- Sits in the tail of a fan-cooled motor spindle. It houses the cable's connector, brings the leads past the fan, and keeps the fan's intake apart from its outlet. 300 a year.
- Datum: the rear bearing carrier's face, distances rearward.
- Fan: 58 mm across, blades from 7.5 to 16.5 mm, sucking at its centre.
- Tail cap: 74 mm bore, end wall at 36 mm with a recess 56 mm across to 40 mm, which is the box's lid. Cable gland in the middle, its M18 thread reaching in to 36 mm; air inlets round the recess. Three M3 screws run through on a 64 mm circle at 0°, 120° and 240°.
- Carrier: a seat 9 x 7 mm, 3.3 deep, 33.4 mm from the axis at 45°, takes the leads. The face is 70 mm across, with four lugs, 11 mm wide, out to 76.7 mm across at 45°, 135°, 225° and 315°. Three M4 screw heads, 7 mm across and 4 mm high, stand on the last three lugs on a 69 mm circle.
- Leads: four of 1.8 mm, two of 1 mm. Connector 24 x 10 x 8 mm, must stay put when unplugged.
- Dust and splashing water must not reach leads or connector.

Room, bent duct and air shroud in one piece would need a mould with awkward cores, which 300 a year cannot repay. Printed from PA12 powder it needs none, and the duct is open at both ends so the loose powder blows out.

The room is a cup of 50.5 mm bore that opens toward the tail cap. An O-ring of 1.5 mm in a groove round its mouth seals in the recess, squeezed by 0.25 mm. Two clips hold the socket half of the connector down and sideways. Lengthwise they don't: with clips alone, a pull on the plug slides the socket out of them after 6 mm, and the leads take the load. An end stop would be in the plug's way, which is as wide and high as the socket. So the socket's underside, 16 x 10 mm, is also glued to the room's floor with epoxy, both faces roughened and degreased, and the clips hold it while that sets. Even at 0.5 MPa the glue holds 80 N, against some 30 N to part six contacts at about 5 N each. A broken socket then costs a new box.

The duct is 8.6 x 4.2 mm inside with 1.1 mm walls, room for two rows of three leads. It passes the fan with 1.2 mm to spare, stands on the carrier and ends in a nozzle bedded in the seat. Two legs give the other points of support.

Six struts carry the shroud, a disc with a 42 mm eye, 1 mm behind the blades. Air enters between cup and disc, and the blown air can hardly turn back, since the disc clears the cap by only 0.2 mm a side.

The model, in CadQuery:

```python
"""Terminal box. A closed room for the plug, a closed duct that takes the leads past the fan, and the shroud between the fan's intake and its discharge. Here z points forward, toward the fan, and the carrier's face is at z = -63. The duct lies on +Y, so angles about z are 45° more than the brief's."""

from math import cos, radians, sin
import cadquery as cq

CLEAR = {3: 3.4, 4: 4.5, 6: 6.6, 8: 9}
SLEEVE_X = -80
CORE_X = -51
LUG_ANGLE = 45
REAR_FLANGE_T = 12
REAR_CARRIER_X = CORE_X - REAR_FLANGE_T
TAIL_L = 27
TAIL_BORE = 74
GLAND_WALL = 4
BOX_SEAT_D = 56
TAIL_SCREWS = 3
TAIL_CIRCLE = 64
TAIL_END_X = SLEEVE_X - TAIL_L
BOX_PLAY, ROOM_D, ROOM_FLOOR_X, ROOM_FLOOR_T = 0.2, 50.5, -89.5, 1.5
BOX_X = TAIL_END_X + GLAND_WALL + BOX_PLAY
BOX_SEAL_BORE = 53.5
BOX_GROOVE_X = BOX_X + 1
BOX_GROOVE_W = 2
SHROUD_X, SHROUD_T, EYE_D, STRUTS, STRUT_W = -82.5, 2, 42, 6, 1.5
LEG_AT, LEG_W, LEG_ANGLES = 32.5, 4, (210, 330)
DUCT_AT, DUCT_W, DUCT_H, DUCT_CORNER, DUCT_WALL = 33.4, 8.6, 4.2, 1.5, 1.1  # inside sizes
NOZZLE_W = 6.2
NOZZLE_L = 3
CONNECTOR_W = 10
CONNECTOR_H = 8
CLIP_T, CLIP_L, CLIP_BARB = 1.2, 5, 0.4
LEAD_BEND = 6.4
LOOP_R = 8.5
CONNECTOR_ANGLE = 40

BOX_TURN = LUG_ANGLE - 90
ROOM_X = ROOM_FLOOR_X - CONNECTOR_H / 2
DUCT_END = ROOM_D / 2 - 1  # Y where the duct ends, inside the room


def duct_section(width, more=0):
    """Across the duct's inside, or so much more all round."""
    return cq.Sketch().rect(width + 2 * more, DUCT_H + 2 * more).vertices().fillet(DUCT_CORNER + more)


r, wall, shroud = BOX_SEAT_D / 2 - BOX_PLAY, ROOM_FLOOR_X + ROOM_FLOOR_T, SHROUD_X + SHROUD_T
side, high = CONNECTOR_W / 2, CONNECTOR_H / 2

box = (
    cq.Workplane("XZ")
    .moveTo(0, BOX_X)
    .lineTo(r - 0.3, BOX_X)
    .lineTo(r, BOX_X + 0.3)
    .lineTo(r, BOX_GROOVE_X)
    .lineTo(BOX_SEAL_BORE / 2, BOX_GROOVE_X)
    .lineTo(BOX_SEAL_BORE / 2, BOX_GROOVE_X + BOX_GROOVE_W)
    .lineTo(r, BOX_GROOVE_X + BOX_GROOVE_W)
    .lineTo(r, wall - 2)
    .tangentArcPoint((-2, 2))
    .lineTo(0, wall)
    .close()
    .revolve(360, (0, 0, 0), (0, 1, 0))
)

struts = (
    cq.Workplane("XY", origin=(0, 0, wall - 0.5))
    .polarArray((EYE_D + ROOM_D) / 4 + 1, 0, 360, STRUTS)
    .box((ROOM_D - EYE_D) / 2, STRUT_W, SHROUD_X - wall + 1, centered=(True, True, False))
)
box = box.union(struts)

shroud_r = TAIL_BORE / 2 - BOX_PLAY
shroud_ring = (
    cq.Workplane("XZ")
    .moveTo(EYE_D / 2 + 1, SHROUD_X)
    .lineTo(shroud_r - 0.5, SHROUD_X)
    .lineTo(shroud_r, SHROUD_X + 0.5)
    .lineTo(shroud_r, shroud)
    .lineTo(EYE_D / 2, shroud)
    .lineTo(EYE_D / 2, SHROUD_X + 1)
    .tangentArcPoint((1, -1))
    .close()
    .revolve(360, (0, 0, 0), (0, 1, 0))
)
box = box.union(shroud_ring)

screw_holes = (
    cq.Workplane("XY", origin=(0, 0, shroud))
    .polarArray(TAIL_CIRCLE / 2, -BOX_TURN, 360, TAIL_SCREWS)
    .circle((CLEAR[3] + BOX_PLAY) / 2)
    .extrude(-SHROUD_T)
)
box = box.cut(screw_holes)

for angle in LEG_ANGLES:
    leg = (
        cq.Workplane("XY", origin=(LEG_AT, 0, shroud))
        .box(LEG_W, LEG_W, REAR_CARRIER_X - shroud, centered=(True, True, False))
        .rotate((0, 0, 0), (0, 0, 1), angle)
    )
    box = box.union(leg)

# The duct stands on the rear carrier, and its nozzle enters the carrier's seat
duct = (
    cq.Workplane("YZ")
    .moveTo(DUCT_AT, REAR_CARRIER_X)
    .lineTo(DUCT_AT, ROOM_X + LEAD_BEND)
    .tangentArcPoint((DUCT_AT - LEAD_BEND, ROOM_X), relative=False)
    .lineTo(DUCT_END, ROOM_X)
    .wire()
)
carrier = cq.Workplane("XY", origin=(0, DUCT_AT, REAR_CARRIER_X))
box = (
    box.union(carrier.placeSketch(duct_section(DUCT_W, DUCT_WALL)).sweep(duct))
    .cut(carrier.placeSketch(duct_section(DUCT_W)).sweep(duct))
    .union(carrier.placeSketch(duct_section(DUCT_W)).extrude(-DUCT_WALL))
    .union(carrier.placeSketch(duct_section(NOZZLE_W, DUCT_WALL)).extrude(NOZZLE_L))
    .cut(carrier.placeSketch(duct_section(NOZZLE_W)).extrude(NOZZLE_L, both=True))
)

room = cq.Workplane("XY", origin=(0, 0, BOX_X)).circle(ROOM_D / 2).extrude(ROOM_FLOOR_X - BOX_X)
box = box.cut(room)

# The clips hold the socket down and sideways; epoxy between it and the floor holds it lengthwise
turn = radians(CONNECTOR_ANGLE)
socket_at = cq.Plane(
    origin=(LOOP_R * (1 - cos(turn)), DUCT_END - LOOP_R * sin(turn), ROOM_X),
    xDir=(cos(turn), sin(turn), 0),
    normal=(sin(turn), -cos(turn), 0),
)
clip = [
    (side, high + 1),
    (side, -high),
    (side - CLIP_BARB, -high),
    (side + CLIP_BARB, -high - 1.3),
    (side + CLIP_T, -high - 1.3),
    (side + CLIP_T, high + 1),
]
clips = (
    cq.Workplane(socket_at)
    .workplane(offset=1)
    .polyline(clip)
    .close()
    .polyline([(-x, y) for x, y in clip])
    .close()
    .extrude(CLIP_L)
)
box = box.union(clips)

result = box
```
